- Closes each end of a motor's laminated stator core and centres the end shield on it. Two a motor, 10,000 a year.
- Datum: motor axis, x across, y up, seen along the shaft with the rear shield facing you.
- Core: 195.4 mm square with 16.8 mm corner chamfers; on each side two weld grooves, 5 wide and 1 deep, at ±24. Its slots end at radius 77. Its air ducts lie in the corners, outside radius 90 and within 93 of the axis in x and y.
- Shields: spigot 167.96 mm across, 2.5 long.
- Eight M6 bolts pass at (±54.5, ±90) and (±90, ±54.5) and clamp with 72 kN.
- A 4 mm pin stands in the front shield at (-43, -93.5) and in the rear one at (-20, -91).
- Cooling air must not reach the winding inside the spigot.
- The end faces must finish square and true to the stator bore.

A spigot can't centre on a 0.5 mm lamination, so the end sheet is 3 mm of DC01, thicker than the spigot is long. It is stamped with stock, welded to the core, and only then ground on its face and in its 168 mm bore while the stack runs on a mandrel. That leaves 0.04 mm of play at the spigot.

Windows in the corners open over the air ducts. They stop at radius 90, so a wall 6 mm wide remains round the bore and parts the air from the winding. Round each bolt hole of 6.6 mm a land of 7.3 mm radius stays to carry the clamping.

Both pin holes are drilled in the same sheet after grinding, at (43, -93.5) and (-20, -91). Turned over for the front end, the first moves to x = -43 and meets the front pin, so one sheet serves both ends.

CAD program (FreeCAD, mm):

```python
"""Register sheet. z = 0 lies on the core; the one at the drive end is turned over."""

import math
import FreeCAD as App
import Part
from FreeCAD import Vector

SQUARE = 196
HALF = SQUARE / 2
CLIP = 17  # chamfer on the four long edges
REGISTER_R = 84
TIE = (54.5, 90)  # tie bolts, two at each corner
DOWELS = [(-43, -93.5), (-20, -91)]  # spring pins: one clocks each shield and earths the stack to it
DOWEL_D = 4
FRAME_IN = 89
END_PACK = 3  # a register sheet at each end, its face and bore ground on the welded stack
SEAM_AT, SEAM_W, SEAM_DEPTH = 24, 5, 1  # two weld seams along each side, in grooves under the filler
FILLER_T = 0.3  # filler and paint over the edges of the sheets
VENT_FROM, VENT_R, VENT_TO, VENT_CLIP, TIE_LAND = 33, 90, 93, 15, 7.3  # window over the ducts in each corner of a register sheet
QUARTERS = (0, 90, 180, 270)


def turned(point, degrees):
    """The point, turned about z."""
    return App.Rotation(Vector(0, 0, 1), degrees).multVec(Vector(*point))


def corners(x, y):
    return [(x, y), (-x, y), (-x, -y), (x, -y)]


def through_hole(x, y, r):
    return Part.makeCylinder(r, END_PACK + 2, Vector(x, y, -1))


TIES = corners(*TIE) + corners(*TIE[::-1])
SHEET_HALF, SHEET_CLIP = HALF - FILLER_T, CLIP - FILLER_T * (2 - math.sqrt(2))
SEAM = [(0, -SEAM_W / 2), (SEAM_DEPTH, SEAM_DEPTH - SEAM_W / 2), (SEAM_DEPTH, SEAM_W / 2 - SEAM_DEPTH), (0, SEAM_W / 2)]
SHEET_SIDE = [
    *[(SHEET_HALF - deep, way * SEAM_AT + y) for way in (-1, 1) for deep, y in SEAM],
    (SHEET_HALF, SHEET_HALF - SHEET_CLIP),
    (SHEET_HALF - SHEET_CLIP, SHEET_HALF),
]
SHEET_OUTLINE = [turned((x, y, 0), a) for a in QUARTERS for x, y in SHEET_SIDE]
TIE_HOLE = 6.6


def vent_windows():
    """They let the air round the shields' ribs and rims into every duct."""
    half = [
        (math.sqrt(VENT_R**2 - VENT_FROM**2), VENT_FROM),
        (FRAME_IN, VENT_FROM),
        (FRAME_IN, TIE[0] - math.sqrt(TIE_LAND**2 - (TIE[1] - FRAME_IN)**2)),
        (VENT_TO, TIE[0] + math.sqrt(TIE_LAND**2 - (VENT_TO - TIE[1])**2)),
        (VENT_TO, VENT_TO - VENT_CLIP),
    ]
    points = [Vector(x, y, -1) for x, y in half + [p[::-1] for p in half[::-1]]]
    # middle points of the arcs: round the two tie bolts, and along the shield's rim
    middles = {
        2: Vector(TIE[1] - TIE_LAND, TIE[0], -1),
        6: Vector(TIE[0], TIE[1] - TIE_LAND, -1),
        9: Vector(VENT_R / math.sqrt(2), VENT_R / math.sqrt(2), -1),
    }
    edges = []
    for i, start in enumerate(points):
        end = points[(i + 1) % len(points)]
        if i in middles:
            edges.append(Part.Arc(start, middles[i], end).toShape())
        else:
            edges.append(Part.LineSegment(start, end).toShape())
    corner = Part.Face(Part.Wire(edges)).extrude(Vector(0, 0, END_PACK + 2))
    corner = corner.makeFillet(2, [e for e in corner.Edges if e.BoundBox.ZLength > END_PACK])
    return [corner.rotated(Vector(0, 0, 0), Vector(0, 0, 1), a) for a in QUARTERS]


def sheet_blank(bore_r, air):
    sheet = Part.Face(Part.makePolygon(SHEET_OUTLINE + SHEET_OUTLINE[:1])).extrude(Vector(0, 0, END_PACK))
    holes = [through_hole(x, y, TIE_HOLE / 2) for x, y in TIES]
    return sheet.cut([through_hole(0, 0, bore_r), *air, *holes])


REGISTER_HOLES = [through_hole(x, y, DOWEL_D / 2) for x, y in ((-DOWELS[0][0], DOWELS[0][1]), DOWELS[1])]

result = sheet_blank(REGISTER_R, vent_windows()).cut(REGISTER_HOLES)
Part.show(result)
```
